The underside of a drone's motor housing needs a removable closure that also carries the speed controller and takes away its heat. The housing is 92 mm round, centred on the motor axis, and drawn out on the inboard side to a flat end 36 mm wide, 54 mm from that axis. It has four M3 threads on an 84 mm circle, at 45° to the arm. The controller weighs 62 g and measures 66 × 34 × 14 mm. It lies along the arm with its middle 3 mm outboard of the axis, and has M3 threads 24 mm either side of that middle. A plug on top of it must be held down by a 4.8 mm cable tie. Cooling air has to pass. Yearly need: 360, for use in smoke and ash.

Heat decides the material: the controller is screwed flat to aluminium, which spreads its heat into the air below. The lid carries only 62 g and a plug, so 1.2 mm 5052 sheet is enough. It is flat and can be laser-cut in one pass with no tooling, then anodised.

The outline follows the housing's edge. Four 3.4 mm holes meet the housing's threads, and two more take the controller's screws.

Two slots of 40 × 4 mm run alongside the controller, 23 mm from the centre line. They let air in, and the cable tie passes down through one and up through the other, so the plug needs no bracket. Two further slots of 30 × 4 mm lie outside them, with 4 mm of metal between. The slots are open to ash, which is the price of cooling without a fan.

The part in CadQuery (millimetres):

```python
"""Pod lid."""

from math import cos, hypot, radians, sin
import cadquery as cq

M3_CLEAR = 3.4
POD_R = 46
NECK_X = -54
NECK_W = 36
LID_SLOT_Y, LID_SLOT_W = 23, 4
LID_SCREW_R = 42
LID_T = 1.2
ESC_X = 3
ESC_SCREW = 24


def polar(r, angles):
    return [(r * cos(radians(a)), r * sin(radians(a))) for a in angles]


DIAGONALS = (45, 135, 225, 315)
LID_HOLES = polar(LID_SCREW_R, DIAGONALS)
ESC_HOLES = [(ESC_X + s * ESC_SCREW, 0) for s in (-1, 1)]


def pod_plan():
    """A circle drawn out to the flat neck."""
    r, x, y = POD_R, NECK_X, NECK_W / 2
    length = hypot(x, y)
    side = (length ** 2 - r ** 2) ** 0.5
    touch_x = (x * r ** 2 + y * r * side) / length ** 2
    touch_y = (y * r ** 2 - x * r * side) / length ** 2
    return (
        cq.Workplane("XY")
        .moveTo(touch_x, -touch_y)
        .threePointArc((r, 0), (touch_x, touch_y))
        .lineTo(x, y)
        .lineTo(x, -y)
        .close()
    )


result = (
    pod_plan()
    .extrude(LID_T)
    .pushPoints(LID_HOLES + ESC_HOLES)
    .circle(M3_CLEAR / 2)
    .cutBlind(LID_T)
    # air for the controller and the windings
    .pushPoints([(0, s * LID_SLOT_Y) for s in (-1, 1)])
    .slot2D(40, LID_SLOT_W)
    .cutBlind(LID_T)
    .pushPoints([(0, s * (LID_SLOT_Y + 2 * LID_SLOT_W)) for s in (-1, 1)])
    .slot2D(30, LID_SLOT_W)
    .cutBlind(LID_T)
)
```
